This is the upright of a welded pedestal that carries a 1.3 t robot arm. It stands on a foot plate 900 mm square with a 440 mm hole in the middle, and under a top plate 720 mm square with a 360 mm hole, all on one centre line. The plates' facing sides are 944.6 mm apart. Eight upright stiffeners will be welded to it, 45° apart, and cut to suit it.

In an emergency stop the arm puts about 30 kN m of bending and 12 kN m of twist into the top. The top may then lean by no more than 0.35 mrad, because the tool is 3.5 m away. It stands indoors, in halls that are washed. We need 1,500 a year.

Lean decides this part, not strength. A round tube suits it, since the arm swings and loads every direction alike. I take pipe of 508 mm outside and 10 mm wall in S235, which welds readily to both plates. It stands clear of the 440 mm hole all round, so the whole end can be welded.

Its second moment of area is 4.85 × 10⁸ mm⁴. The top then leans 30 × 10⁶ × 944.6 / (210,000 × 4.85 × 10⁸) = 0.28 mrad, about 1 mm at the tool. Half the wall would lean roughly 0.55 mrad and fail. Bending stress is only 16 MPa, and the twist adds 3 MPa of shear.

The pipe is sawn square to 944.6 mm and needs no other work. It has no holes, and it is painted with the finished pedestal.

The model, in CadQuery:

```python
"""Column."""

import cadquery as cq

PEDESTAL_H = 1000
FOOT_T = 25.4
TOP_T = 31.75
TOP_SKIM = 1.75  # off the four seats of the robot's feet, after welding
COLUMN_D, COLUMN_WALL = 508, 10
COLUMN_H = PEDESTAL_H - FOOT_T - TOP_T + TOP_SKIM


result = (
    cq.Workplane("XY")
    .circle(COLUMN_D / 2)
    .circle(COLUMN_D / 2 - COLUMN_WALL)
    .extrude(COLUMN_H)
)
```
